Two flat belts carry thin wafers, and each needs a driving pulley.

- The belt is 10 mm wide, 0.8 mm thick, elastic and endless. Its top must run 16.3 mm above the shaft's axis.
- The belt must keep to the pulley's middle by itself, and roll on and off sideways.
- Wafers pass directly over the pulley, so nothing may stand above the belt.
- The shaft's end is 7.98 mm in diameter. It reaches 22.8 mm outward from a step, which the pulley meets. The belt's middle is 7 mm from that step.
- The shaft has a flat 3.5 mm from its axis, centred 18.25 mm from the step, for a set screw.
- The belt pulls with 40 N in all, which limits the torque to about 0.6 N m.
- The pulley must come off outward. 240 a year.

The belt's height fixes the diameter: 2 × (16.3 - 0.8) = 31 mm.

Flanges would guide the belt, but they would stand up towards the wafers and stop it from rolling off. A crown does the guiding: the rim is 0.25 mm higher in radius at its middle than at its edges. It is 14 mm wide, which gives the 10 mm belt 2 mm on each side.

The set screw cannot go under the belt, so a hub of 22 mm diameter and 8.5 mm length carries it on the outer side. The M4 screw meets the flat there and takes 0.6 N m / 3.5 mm = 170 N. The hub's wall is 7 mm, so a 6 mm screw sits fully inside it.

The pulley is turned from aluminium. Bore, hub and crown come from one chucking, so the belt runs true. Anodising protects the rim.

CAD program (build123d, mm):

```python
"""Drive pulley. Origin on the axis in the belt's middle, 7 mm outward from the shaft's step; z points outward.
BELT_Y and HUB_SCREW_Y count from the middle of the shaft's length."""

from build123d import *

DOWN = (0, 0, -1)
FRONT = (0, -1, 0)
STANDS, HANGS = (Align.CENTER, Align.CENTER, Align.MIN), (Align.CENTER, Align.CENTER, Align.MAX)
CUT = Mode.SUBTRACT
LEAD_IN = 0.4
PULLEY_D = 31
PULLEY_W = 14
CROWN = 0.25
PULLEY_EDGE = 0.4
BELT_Y = 42.5
HUB_D, HUB_L = 22, 8.5
SHAFT_END_D = 8
HUB_SCREW_Y = BELT_Y + PULLEY_W / 2 + HUB_L / 2


def facing(way, place):
    """A location whose z points the given way."""
    return Plane(place, z_dir=way).location


def on_face(way, places):
    """Places on a face that looks the given way."""
    return Locations(*[facing(way, p) for p in places])


def underneath(z, places):
    return on_face(DOWN, [(x, y, z) for x, y in places])


def boss(d, height):
    Cylinder(d / 2, height, align=STANDS)


def bore(d, depth):
    Cylinder(d / 2, depth, align=HANGS, mode=CUT)


def lead_in(d):
    Cone(0, d / 2 + LEAD_IN, d / 2 + LEAD_IN, align=HANGS, mode=CUT)


def rims(part, *heights):
    """The outermost round edge at each height."""
    rounds = part.edges().filter_by(GeomType.CIRCLE)
    return [max((e for e in rounds if abs(e.arc_center.Z - z) < 0.001), key=lambda e: e.radius) for z in heights]


def crowned_rim():
    """Half section of a flat-belt pulley."""
    rim, half, land = PULLEY_D / 2 - CROWN, PULLEY_W / 2, PULLEY_W / 2 - PULLEY_EDGE
    with BuildSketch(Plane.XZ) as section:
        with BuildLine():
            ThreePointArc((rim, -land), (PULLEY_D / 2, 0), (rim, land))
            Polyline((rim, land), (rim - PULLEY_EDGE, half), (0, half), (0, -half), (rim - PULLEY_EDGE, -half), (rim, -land))
        make_face()
    return section.sketch


rim = crowned_rim()
with BuildPart() as part:
    revolve(rim, Axis.Z)
    boss(HUB_D, PULLEY_W / 2 + HUB_L)
    chamfer(rims(part, PULLEY_W / 2 + HUB_L), PULLEY_EDGE)
    Hole(SHAFT_END_D / 2)
    with underneath(-PULLEY_W / 2, [(0, 0)]):
        lead_in(SHAFT_END_D)
    with on_face(FRONT, [(0, -HUB_D / 2, HUB_SCREW_Y - BELT_Y)]):
        bore(4, HUB_D / 2)  # set screw

result = part.part
```
